This part is the top, both sides and most of the front frame of a small home safe with a recessed door. Sizes are in mm from the front's bottom middle: x right, y back, z up.

- It closes onto a base (floor, back, front sill) 347 wide. The floor's underside is at z 0, the back's top edge at z 248.5, its top corners rounded to radius 1, and its rear face at y 250. The sill's border is 21 high with 45° mitred ends, and its lip behind the door stands at y 16.6.
- Door: x ±152.5, z 22.6 to 226, y 12 to 16. It needs a stop. Its right, hinged edge swings inward.
- An upright hinge boss, 18 in diameter, at x 140, y 25, must be located under the top.
- Two 20 mm bolts, centred at y 34, z 81 and 181, reach left to x −162 and withdraw to −141. They need a catch in front of them.
- A pull on the door puts 152 N on the bolts.
- Dry rooms; 20,000 a year.

The wrapper must catch the bolts and stop the door, yet let the hinged edge swing in. One strip of 1.5 mm DC01, laser cut, folded and powder coated, makes top and sides without two long corner seams.

Each front edge folds into a 21 mm border, to match the sill, and turns back. On the left, a 10 mm lip touches the door's back at y 16. A flange runs on to y 23, 1 mm short of the bolts, which overlap it by 18 mm. The top lip stands at y 16.6, so the left one alone stops the door and the hinge can't bind. It ends at x 124, short of the hinge. On the right, the return stops at y 10, ahead of the door.

Two ears, 5 mm either side of the hinge axis, locate the boss. The top corners are slit to y 24 to clear the brake's punch, then welded shut. The frame relies on those welds, so they need a load test.

The part in CadQuery (millimetres):

```python
"""Wrapper. Top and sides, each with its side of the frame."""

import cadquery as cq

WIDTH, HEIGHT, DEPTH = 350, 250, 250
SHEET, BEND = 1.5, 1  # BEND: inside radius of the folds
FOLD = BEND + SHEET
RECESS = 12
BORDER = 21
CORNER_SLIT = 24  # the top corners are slit this far to clear the brake's punch, and welded shut
MITRE_GAP = 0.1  # mitres, slits and corner reliefs are drawn without the weld that fills them
HINGE_RETURN = 10
LIP, STRIKE, LIP_END = 10, 7, 124  # lips behind the door, and the flange that the bolts lie behind
LIP_GAP = 0.6  # the left lip stops the door; those of head and sill stand clear, so that the hinge can't bind
DOOR_T = 4
DOOR_BACK = RECESS + DOOR_T
HINGE_X = 140
SLEEVE_D = 18
HINGE_Y = DOOR_BACK + SLEEVE_D / 2
EAR = (5, 10)
EAR_Y = HINGE_Y - 7.5


def folded(section, points, thickness, bend=BEND):
    """The section of sheet folded square along its middle line, drawn on the workplane section."""
    radius = bend + thickness / 2
    for back, path in enumerate((points, points[::-1])):  # up one side of the sheet and back along the other
        path = [cq.Vector(*point) for point in path]
        ways = [(b - a).normalized() for a, b in zip(path, path[1:])]
        sides = [cq.Vector(-way.y, way.x) * (thickness / 2) for way in ways]
        start, end = path[0] + sides[0], path[-1] + sides[-1]
        section = section.lineTo(start.x, start.y) if back else section.moveTo(start.x, start.y)
        for i, corner in enumerate(path[1:-1]):
            a = corner - ways[i] * radius + sides[i]
            b = corner + ways[i + 1] * radius + sides[i + 1]
            section = section.lineTo(a.x, a.y).tangentArcPoint((b.x, b.y), relative=False)
        section = section.lineTo(end.x, end.y)
    return section.close()


def rail(length, folds, inset):
    """One side of the door frame along x, outer face at z = 0: mitred border, then the folds, which end at inset."""
    half, mid = length / 2 - MITRE_GAP, SHEET / 2
    mitre = [(half - FOLD, 0), (half - FOLD, -FOLD), (half - BORDER + FOLD, FOLD - BORDER)]
    mitre += [(half - inset, FOLD - BORDER)] * (inset == BORDER) + [(half - inset, -2 * BORDER)]
    points = [(FOLD + 1, -mid), (mid, -mid), (mid, mid - BORDER), *folds]
    outline = (
        cq.Workplane("XZ")
        .polyline([*mitre[::-1], *[(-x, z) for x, z in mitre]])
        .close()
        .extrude(-DEPTH)
    )
    return folded(cq.Workplane("YZ"), points, SHEET).extrude(half, both=True).intersect(outline)


RETURN_Z, LIP_Y, LIP_START = SHEET / 2 - BORDER, DOOR_BACK + SHEET / 2, BORDER + LIP + 2 - WIDTH / 2


def hinge_rail():
    """Head or sill of the frame: its lip ends short of the hinge, where two ears of the return locate the boss."""
    part = rail(WIDTH, [(LIP_Y + LIP_GAP, RETURN_Z), (LIP_Y + LIP_GAP, -BORDER - LIP)], BORDER - FOLD)
    for start, end in ((-WIDTH / 2, LIP_START), (LIP_END, WIDTH / 2)):
        part = part.cut(
            cq.Workplane(origin=(start, DOOR_BACK + LIP_GAP - BEND, -2 * BORDER))
            .box(end - start, BORDER, 2 * BORDER, centered=False)
        )
    ears = (
        cq.Workplane(origin=(0, 0, -BORDER))
        .pushPoints([(HINGE_X + side * sum(EAR) / 2, (RECESS + EAR_Y) / 2) for side in (1, -1)])
        .rect(EAR[1] - EAR[0], EAR_Y - RECESS)
        .extrude(SHEET)
    )
    return part.union(ears)


x, z, strike, seam = (WIDTH - SHEET) / 2, HEIGHT - SHEET / 2, RETURN_Z - LIP, SHEET + MITRE_GAP
front = cq.Workplane("XZ", origin=(0, FOLD, 0))

slits = (
    front.pushPoints([(side * (WIDTH - FOLD) / 2, HEIGHT - FOLD / 2) for side in (1, -1)])
    .rect(FOLD, FOLD)
    .extrude(FOLD - CORNER_SLIT)
)
# beside the slits the walls run on flat, into a corner seam
top_edge = front.center(0, z).rect(WIDTH - 2 * seam, SHEET).extrude(FOLD - CORNER_SLIT)
side_edges = (
    front.pushPoints([(-x, (HEIGHT - seam) / 2), (x, (HEIGHT - seam) / 2)])
    .rect(SHEET, HEIGHT - seam)
    .extrude(FOLD - CORNER_SLIT)
)

head = hinge_rail().translate((0, 0, HEIGHT))
left = (
    rail(HEIGHT, [(LIP_Y, RETURN_Z), (LIP_Y, strike), (DOOR_BACK + STRIKE, strike)], BORDER)
    .rotate((0, 0, 0), (0, 1, 0), -90)
    .translate((-WIDTH / 2, 0, HEIGHT / 2))
)
right = (
    rail(HEIGHT, [(HINGE_RETURN, RETURN_Z)], BORDER)
    .rotate((0, 0, 0), (0, 1, 0), 90)
    .translate((WIDTH / 2, 0, HEIGHT / 2))
)

result = (
    folded(front, [(-x, 0), (-x, z), (x, z), (x, 0)], SHEET)
    .extrude(FOLD - DEPTH)
    .cut(slits)
    .union(top_edge)
    .union(side_edges)
    .union(head)
    .union(left)
    .union(right)
)
```
